This bracket carries a 750 W servo motor on its machine and holds the front shaft bearing; 40,000 are needed a year. Measured from the mounting face, positive into the motor: the machine takes an 80 mm square flange, a 70 h7 spigot 3 mm high, and four M5 screws on a 90 mm circle at the corners. The motor's frame butts at 8 mm, with a 75.6 mm bore that stays open to 12.5 mm and must be sealed by an O-ring of 1 mm cord. Four M4 screws from behind, at (21.2, 35.7) mm and its quarter turns, end 2 mm from the face. The 42 x 12 mm bearing starts at 0.5 mm and must slide; a 34 x 41 mm wave washer ahead of it needs 1.5 mm of height. Potted coil ends begin at 8.3 mm, between radii 23.8 and 35.4 mm. A 19 mm shaft passes through. The bearing brings 640 N radially, the motor 8.4 N m.

Two sets of concentric seats on a plate with pockets suit a die casting in A380, with 0.5 mm of stock turned off the spigot, faces and register. The bearing bore is 42.02 mm, so the outer ring can slide, and its floor lies 1 mm ahead of the mounting face, which gives the washer its 1.5 mm. That leaves a 2 mm wall in front, with a 26.5 mm hole for the shaft.

Behind, a ring-shaped trough reaches down to 7 mm and clears the coil ends by 1.3 mm at its floor; at its sides the gap narrows to under 0.4 mm. It leaves 2.2 mm of wall round the bearing. In front, four arc pockets 5 mm deep bring the web down from 10 to 5 mm, so that it cools evenly. The 8 mm ribs between them run diagonally, toward the mounting screws.

The O-ring groove leaves 0.8 mm for the 1 mm cord, a squeeze of 20%. The M4 threads go right through the flange, and the screws engage 6 mm.

The part in build123d (millimetres):

```python
"""Front bracket."""

from math import cos, radians, sin, tan
from build123d import *

SPIGOT_FACE = -3
FLANGE_BACK = 8
SQUARE, FLANGE_R, SPIGOT_D = 80, 7, 69.98
MOUNT_PCD, MOUNT_D = 90, 6
SHAFT_HOLE_D = 26.5
POCKET_IN, POCKET_OUT, RIB_W = 25, 33.5, 8
POCKET_DEPTH, POCKET_DRAFT, POCKET_R = 5, 10, 1.8
SCREW_X, SCREW_Y = 21.2, 35.7                           # the M4 screws from behind; x runs right and y up as seen from there
STOCK = 0.5
DRAFT_OUT = 1.5
DRAFT_IN = 3
LEAD_IN = 0.4
SLIP = 0.04
FRONT_BORE_D = 75.6
FRONT_REGISTER_END, FRONT_REGISTER_ID, FRONT_SEAL_D, FRONT_SEAL_Z = 12, 71.6, 74, 10.2
SEAL_GROOVE = 1.3
B6004 = (20, 42, 12, 27)
WAVE_Z = -1
FRONT_HUB_D, FRONT_WEB_Z = 46.4, 7


def slope(angle):
    return tan(radians(angle))


def polar(r, angle):
    return r * cos(radians(angle)), r * sin(radians(angle))


def quarters(x, y):
    """The point and its three images a quarter turn apart."""
    return [(x, y), (-y, x), (-x, -y), (y, -x)]


def level(z):
    return Plane.XY.offset(z)


def shape(*corners):
    """A flat outline through corners (x, y) or (x, y, radius)."""
    points = [c[:2] for c in corners]
    area = sum(a[0] * b[1] - b[0] * a[1] for a, b in zip(points, points[1:] + points[:1]))
    with BuildSketch() as flat:
        Polygon(*(points if area > 0 else points[::-1]), align=None)
        for x, y, radius in (c for c in corners if len(c) == 3):
            fillet(flat.vertices().sort_by_distance((x, y, 0))[0], radius)
    return flat.sketch


def section(*corners):
    """Half a section (radius, z), to be revolved about z."""
    return Plane.XZ * shape(*corners)


TIE_SPOTS = quarters(SCREW_X, SCREW_Y)
MOUNT_SPOTS = quarters(*polar(MOUNT_PCD / 2, 45))


def register(face, end, d, seal_d, seal_z, groove):
    """The turned contour of a register with its O-ring groove, from its root on a face to its end."""
    way = 1 if end > face else -1
    near, far = seal_z - way * groove / 2, seal_z + way * groove / 2
    return [(d / 2, face), (d / 2, near), (seal_d / 2, near), (seal_d / 2, far), (d / 2, far),
            (d / 2, end - way * LEAD_IN), (d / 2 - LEAD_IN, end)]


def arc_pocket():
    """One of the four pockets in the spigot's face, between two diagonal ribs."""
    mouth, floor = SPIGOT_FACE - 2 * STOCK, SPIGOT_FACE + POCKET_DEPTH
    grow, shrink = 2 * STOCK * slope(POCKET_DRAFT), POCKET_DEPTH * slope(POCKET_DRAFT)
    with BuildPart() as pocket:
        revolve(section((POCKET_IN - grow, mouth), (POCKET_OUT + grow, mouth), (POCKET_OUT - shrink, floor, POCKET_R),
                        (POCKET_IN + shrink, floor, POCKET_R)).rotate(Axis.Z, 45), Axis.Z, 90)
        rib = shape((grow - RIB_W / 2, mouth), (RIB_W / 2 - grow, mouth), (RIB_W / 2 + shrink, floor), (-RIB_W / 2 - shrink, floor))
        for angle in (45, -45):
            extrude((Plane.XZ * rib).rotate(Axis.Z, angle), amount=SQUARE / 2, both=True, mode=Mode.SUBTRACT)
        ends = pocket.faces().filter_by(GeomType.PLANE).filter_by(Axis.Z, reverse=True)
        fillet([edge for end in ends for edge in end.edges() if edge.center().Z > mouth + 0.1], 0.8)
    return pocket.part


def front_casting():
    """The front bracket as it leaves the die, parted at the flange's front edge."""
    nose, back = SPIGOT_FACE - STOCK, FLANGE_BACK + STOCK
    rim = FRONT_REGISTER_END + STOCK
    with BuildPart() as casting:
        with BuildSketch(level(-STOCK)):
            RectangleRounded(SQUARE, SQUARE, FLANGE_R)
        extrude(amount=back + STOCK, taper=DRAFT_OUT)
        # spigot in front; register and bearing hub behind
        spigot, outer = SPIGOT_D / 2 + STOCK, FRONT_BORE_D / 2 + STOCK
        revolve(section((0, nose), (spigot, nose), (spigot + 0.2, -STOCK), (0, -STOCK)), Axis.Z)
        revolve(section((0, back), (outer + 0.2, back), (outer, rim), (0, rim)), Axis.Z)
        # room for the coil ends
        lean = (rim - FRONT_WEB_Z) * slope(DRAFT_IN)
        revolve(section((FRONT_HUB_D / 2, rim), (FRONT_HUB_D / 2 + lean, FRONT_WEB_Z, 1.5), (FRONT_REGISTER_ID / 2 - lean, FRONT_WEB_Z, 1.5),
                        (FRONT_REGISTER_ID / 2, rim)), Axis.Z, mode=Mode.SUBTRACT)
        # cored bearing seat and shaft hole
        seat, hole, floor = B6004[1] / 2 - 0.25, SHAFT_HOLE_D / 2 - 0.4, WAVE_Z + STOCK
        revolve(section((0, nose), (hole - 0.2, nose), (hole, floor), (seat - 0.6, floor, 0.8), (seat, rim), (0, rim)), Axis.Z, mode=Mode.SUBTRACT)
        with PolarLocations(0, 4):
            add(arc_pocket(), mode=Mode.SUBTRACT)
    return casting.part


def front_face_contour():
    r = SPIGOT_D / 2
    return [(SHAFT_HOLE_D / 2, SPIGOT_FACE), (r - LEAD_IN, SPIGOT_FACE), (r, SPIGOT_FACE + LEAD_IN), (r, 0), (SQUARE, 0)]


def front_seat_contour():
    r = (B6004[1] + 0.02) / 2                           # G6: the outer ring slides
    return [(r + LEAD_IN, FRONT_REGISTER_END), (r, FRONT_REGISTER_END - LEAD_IN), (r, WAVE_Z), (SHAFT_HOLE_D / 2, WAVE_Z)]


far = 20
with BuildPart() as bracket:
    add(front_casting())
    revolve(section((SHAFT_HOLE_D / 2, -far), *front_face_contour(), (SQUARE, -far)), Axis.Z, mode=Mode.SUBTRACT)
    rim = register(FLANGE_BACK, FRONT_REGISTER_END, FRONT_BORE_D - SLIP, FRONT_SEAL_D, FRONT_SEAL_Z, SEAL_GROOVE)
    revolve(section((SQUARE, FLANGE_BACK), *rim, *front_seat_contour(),
                    (SHAFT_HOLE_D / 2, -far), (0, -far), (0, far), (SQUARE, far)), Axis.Z, mode=Mode.SUBTRACT)
    with Locations(Plane.YX):
        with Locations(*[(y, x) for x, y in MOUNT_SPOTS]):
            CounterSinkHole(MOUNT_D / 2, MOUNT_D / 2 + 0.3, counter_sink_angle=90)
    with Locations(*TIE_SPOTS):
        Hole(2)                                     # M4

result = bracket.part
```
